A toy car's wheel, 38 mm across and 20 mm wide, is a hollow shell that is open toward the car, and this piece closes it. The shell ends 4 mm short of the wheel's inner face; there its bore is 34.8 mm for a depth of 2.8 mm. Its hub, 6.4 mm across, runs on through to the inner face, and the car's bearing stands 0.3 mm beyond that face. The tread must run on smoothly over the joint. Each wheel carries about 1 N, and now and then a child's hand or a fall. Every car has four wheels, so 400,000 pieces are needed a year.

Closing the shell with a shallow dish keeps the walls thin; a solid wheel 20 mm wide would sink and cool slowly. I use ABS, injection moulded, and cement it in, since nobody needs to open a wheel.

The dish is 4 mm deep, with the last of the tread on its rim and a rounded shoulder of 3.7 mm. A lip 2.5 mm high and about 1.3 mm thick enters the shell. With 0.08 mm of play across its diameter it centres the tread and leaves room for cement, and its chamfered edge finds the bore.

The middle of the face is sunk by 1 mm, so it stays clear of the bearing. The hole for the hub is 6.8 mm, wide enough that the lip alone does the centring. The mould is gated on the face that looks at the car, so no gate mark touches the tread.

The part in OpenSCAD (millimetres):

```openscad
// Wheel back. z = 0 is the middle of the wheel's width, and +z points away from the car; the wheel's inner face lies at z = -10.

$fn = 192;
eps = 0.01;

WALL = 1.6;
GAP = 0.2;  // room all round the hub
SLIP = 0.08;  // play of the cemented lip, across its diameter
AXLE_Z = 19;  // height of the axle above the ground, and so the wheel's radius

WHEEL_R = AXLE_Z;
WHEEL_W = 20;
WHEEL_SEAM = -6;  // along its axis, outward from its middle
RIM_R = 11.3;
SHOULDER_R = 4;
HUB_D = 6.4;
LIP_R = WHEEL_R - WALL;
LIP_H = 2.5;

face = -WHEEL_W / 2;
lip = LIP_R - SLIP / 2;

// Sections are drawn in (radius, height).
module wheel_back_skin() {
    r = SHOULDER_R - 0.3;
    taper = 0.1;
    lean = atan(taper / (WHEEL_SEAM - face));
    middle = [WHEEL_R - taper - r * (1 - sin(lean)) / cos(lean), face + r];
    steps = 48;
    shoulder = [
        for (i = [0 : steps])
            let (a = -lean - (90 - lean) * i / steps)
                middle + r * [cos(a), sin(a)]
    ];
    polygon(concat(
        [[0, WHEEL_SEAM], [WHEEL_R, WHEEL_SEAM]],
        shoulder,
        [[RIM_R + 0.4, face], [RIM_R - 0.4, face + 1], [0, face + 1]]
    ));
}

module cemented_lip() {
    polygon([
        [0, WHEEL_SEAM - eps],
        [lip, WHEEL_SEAM - eps],
        [lip, WHEEL_SEAM + LIP_H - 0.4],
        [lip - 0.4, WHEEL_SEAM + LIP_H],
        [0, WHEEL_SEAM + LIP_H]
    ]);
}

module hollow() {
    polygon([
        [0, 0],
        [LIP_R - 1.2, 0],
        [LIP_R - 1.4, face + WALL + 0.8],
        [LIP_R - 2.2, face + WALL],
        [RIM_R + 1, face + WALL],
        [RIM_R + 0.2, face + 1 + WALL],
        [0, face + 1 + WALL]
    ]);
}

module hub_hole() {
    translate([-eps, face])
        square([HUB_D / 2 + GAP + eps, -face]);
}

rotate_extrude()
    difference() {
        union() {
            wheel_back_skin();
            cemented_lip();
        }
        hollow();
        hub_hole();
    }
```
